A rail shunter's axleboxes slide up and down in guides under the frame. This part is the guide for one box. Positions are from the axle's centre at rest.

- Frame: a flat sole, 20 mm thick, with its underside 170 mm up.
- Axlebox: sliding flanks 120 mm to each side, top at 122 mm with corners bevelled by 14 mm. Its side wings lie 92 mm below the axle.
- Travel: 15 mm up, where this part must stop the box, and 20 mm down.
- Replaceable liners, 8 mm thick on the sliding face, fit over this part's edges with 1 mm of play to the box. Two 8 mm spring pins hold each; the liners are made to suit.
- Spring seats begin 223 mm to each side.
- Load on one side, at axle height: 20 kN along the track and 13.5 kN across it.
- Separate stiffeners will be added on both faces.
- 48 a year.

One plate straddles the box, with a leg on each side. Box, play and liner add up to 120 + 1 + 8 = 129 mm, so the opening is 258 mm wide. Its crown lies at 137 mm, 15 above the box, and so serves as the bump stop.

The legs reach out to 215 mm, inside the spring seats, and are 86 mm wide and 25 thick. Their root is 117 mm above the load. Along the track that gives 20,000 x 117 / 30,800 = 76 MPa, and across it 13,500 x 117 / 8,960 = 176 MPa. Together they make about 250 MPa before the stiffeners help. S235 would depend on the stiffeners, so I use S355. A radius of 20 mm eases each root.

The feet end 54 mm below the axle, which leaves 23 mm over the wings at full bump. Two tabs on top enter the sole and place the plate for welding. It is laser-cut, and the pin holes are drilled.

The model, in CadQuery:

```python
"""Horn plate. About the axle, with y up and one face at z = 0. Its legs carry the liners and take the traction, and its crown is the bump stop."""

import cadquery as cq

TREAD_R = 250
FLANGE_H = 28
AXLE_Z = TREAD_R + FLANGE_H
BOX_TOP = 122
GUIDE_X = 120
WING_Z = -96
HORN_T, HORN_X, HORN_FOOT, HORN_R = 25, 215, -54, 20  # a leg takes 20 kN along the track at starting, and 13.5 kN across it from a flange
LINER_T = 8
LINER_PIN = 8
LINER_PINS = [(28, 25), (28, 115)]
HORN_TAB, HORN_TAB_X = (60, 16), 150  # two tabs place each horn in the girder's sole
HORN_PLAY = 1
BUMP = 15
COIL_L = 250
SEAT_T = 8
SOLE_Z = AXLE_Z + WING_Z + COIL_L + 2 * SEAT_T


def both_sides(half):
    """A symmetric outline from its right half, which is given from the bottom up."""
    return [*half, *((-u, v) for u, v in reversed(half))]


LINER_X, HORN_CROWN, HORN_TOP = GUIDE_X + HORN_PLAY, BOX_TOP + BUMP, SOLE_Z - AXLE_Z

gap, near, far, tab = LINER_X + LINER_T, HORN_TAB_X - HORN_TAB[0] / 2, HORN_TAB_X + HORN_TAB[0] / 2, HORN_TOP + HORN_TAB[1]
leg = [(gap, HORN_CROWN), (gap, HORN_FOOT), (HORN_X - 40, HORN_FOOT), (HORN_X, HORN_FOOT + 30), (HORN_X, HORN_TOP)]
crown = cq.selectors.BoxSelector((-gap - 1, HORN_CROWN - 1, 0), (gap + 1, HORN_CROWN + 1, HORN_T))

result = (
    cq.Workplane("XY")
    .polyline(both_sides([*leg, (far, HORN_TOP), (far, tab), (near, tab), (near, HORN_TOP)]))
    .close()
    .pushPoints(both_sides([(LINER_X + x, HORN_FOOT + y) for x, y in LINER_PINS]))
    .circle(LINER_PIN / 2)
    .extrude(HORN_T)
    .edges("|Z")
    .edges(crown)
    .fillet(HORN_R)
)
```
